A prosthetic hand's battery rides in a round tube of 44 mm bore. This part holds the pack on the tube's axis. The pack measures 35 × 12 × 62 mm with 3 mm corner radii and weighs 58 g. Its skin is soft: it must not be dented, and it must not rattle as the wearer walks. Staff push it in and pull it out endwise by hand when it is worn out.

Two of these supports share one pack, spaced along its 62 mm. Both are glued into the bore, and stay there when the pack is changed. Leads run past both flat sides of the pack, as a bundle up to 4.5 mm wide centred 14 mm from the tube's axis.

We need 600 a year, and there is no money for a cutting tool.

The pack is light and soft, so the support should grip by its own give. Foam does that with no clips or hard edges.

It is a flat disc, 44 mm across to fill the bore and 10 mm thick, so two leave most of the pack's length free. The opening is 33 × 10 mm with 2 mm corners. That is 1 mm smaller than the pack on every side, and this squeeze stops the rattle while still letting the pack slide out by hand.

Two 8 mm holes, 14 mm either side of the centre, pass the leads with room to spare. They leave 5 mm of foam towards the opening and 4 mm towards the rim.

Every cut goes straight through the sheet, so a laser makes the whole part without a tool.

CAD program (CadQuery, mm):

```python
"""Battery cradle."""

import cadquery as cq

FOREARM_BORE = 44
BATTERY = (35, 12, 62)
CRADLE_T = 10
CRADLE_GRIP = 1
CRADLE_WAY = (14, 8)  # where the leads pass the battery, and that hole's diameter

pocket = (
    cq.Workplane("XY")
    .rect(*(size - 2 * CRADLE_GRIP for size in BATTERY[:2]))
    .extrude(CRADLE_T)
    .edges("|Z")
    .fillet(3 - CRADLE_GRIP)
)

result = (
    cq.Workplane("XY")
    .circle(FOREARM_BORE / 2)
    .pushPoints([(0, CRADLE_WAY[0]), (0, -CRADLE_WAY[0])])
    .circle(CRADLE_WAY[1] / 2)
    .extrude(CRADLE_T)
    .cut(pocket)
)
```
